Nylon track links on a small indoor robot hinge on this part, and 312,000 a year are needed. Each joint is 44.5 mm wide. One link has 1.55 mm holes and must hold the part fast in its outermost knuckle, which is 4 mm wide; the next link has four knuckles with 1.7 mm holes and swings freely, with 0.25 mm gaps between neighbours. The joint carries 30 N of pull, nothing may stick out at either edge, and a teacher should be able to drive it out with a punch and put it back.

Cutting and upsetting wire makes a piece like this quickly with hardly any scrap, which matters at 312,000 a year. I use 304 stainless, so that the joint doesn't rust and bind.

The body is 1.5 mm thick. It slides through the 1.55 mm holes and leaves 0.2 mm for the next link to swing. The last 4 mm are upset and knurled to 1.65 mm, which is 0.1 mm over the hole, so only the outermost knuckle grips. A head or a clip would stick out at the edge.

At 44 mm it ends 0.5 mm inside the far edge when the knurl is flush. The leading end is pointed by 0.2 mm over 0.4 mm, to find its way through nine knuckles.

The four swinging knuckles load it across eight sections of 1.77 mm². The shear is 30 / (8 x 1.77) = 2 MPa, so fit and handling set the thickness, not strength.

The model, in CadQuery:

```python
"""Track pin. The knurled end grips the link's outer knuckle."""

import cadquery as cq

PIN_D, PIN_L, KNURL_D, KNURL_L = 1.5, 44, 1.65, 4
PIN_PROFILE = [(0, 0), (PIN_D / 2 - 0.2, 0), (PIN_D / 2, 0.4), (PIN_D / 2, PIN_L - KNURL_L - 0.2), (KNURL_D / 2, PIN_L - KNURL_L), (KNURL_D / 2, PIN_L), (0, PIN_L)]

pin = cq.Workplane("XZ").polyline(PIN_PROFILE).close().revolve(360, (0, 0, 0), (0, 1, 0))

result = pin
```
